We need 300 a year of the piece people pinch to lift a loaded centrifuge adapter, 13 N in all, out of its bucket with gloved fingers.

It goes into a nylon block. Taking the block's top face as zero, the socket is on the centre line, 3.9 mm across and 15 deep with a flat floor; its mouth opens to 4.9 mm at 60° included. Five tube caps surround it, the nearest faces about 14 mm from the centre line and their tops at +15.4. Nothing may rise above +39.

It must hold against 65 N straight up and take a 70 N sideways knock at +18. In the spin it is pushed down into the socket at 4,000 times its own weight. It gets detergent, water and 70% ethanol, and must not come loose or rust.

A plain pin does this: 4 mm 316 stainless bar, 35 mm long, pressed to the socket floor. It stands 20 mm proud, 4.6 above the caps, and leaves about 12 mm beside it for fingertips.

The knock sets the bar's condition. The socket grips from 0.9 mm down, so the stress is 70 × 18.9 / 6.28 = 211 MPa. Annealed 316 would be at yield; cold-drawn bar has about twice that.

The buried end is knurled over 13 mm to hold the 65 N pull, at about 0.4 MPa in the nylon; a pull test must confirm it. A lead-in 1 mm long and 0.3 a side brings the foot to 3.4 mm, so it starts freely in the socket. In the spin the 3.5 g pin presses on that foot with 136 N, or 15 MPa, which nylon stands.

The top edge is rounded at 1.5 mm for gloves. The pin is sawn, turned, knurled and passivated.

The model, in FreeCAD:

```python
"""Lifting pin, upright with its foot at Z = 0; the block's top face is at Z = 15.

The 13 mm knurl on the buried end is drawn plain.
"""

import FreeCAD as App
import Part
from FreeCAD import Vector

PIN_D, PIN_PROUD, PIN_END_R = 4, 20, 1.5
SOCKET_DEPTH = 15
PIN_LEAD_L, PIN_LEAD = 1, 0.3  # long, a side
PIN_L = SOCKET_DEPTH + PIN_PROUD

lead = Part.makeCone(PIN_D / 2 - PIN_LEAD, PIN_D / 2, PIN_LEAD_L)
shank = Part.makeCylinder(PIN_D / 2, PIN_L - PIN_LEAD_L, Vector(0, 0, PIN_LEAD_L))
pin = lead.fuse(shank)
end_edges = [e for e in pin.Edges if e.CenterOfMass.z > PIN_L - 0.01]
pin = pin.makeFillet(PIN_END_R, end_edges)

result = pin
Part.show(result)
```
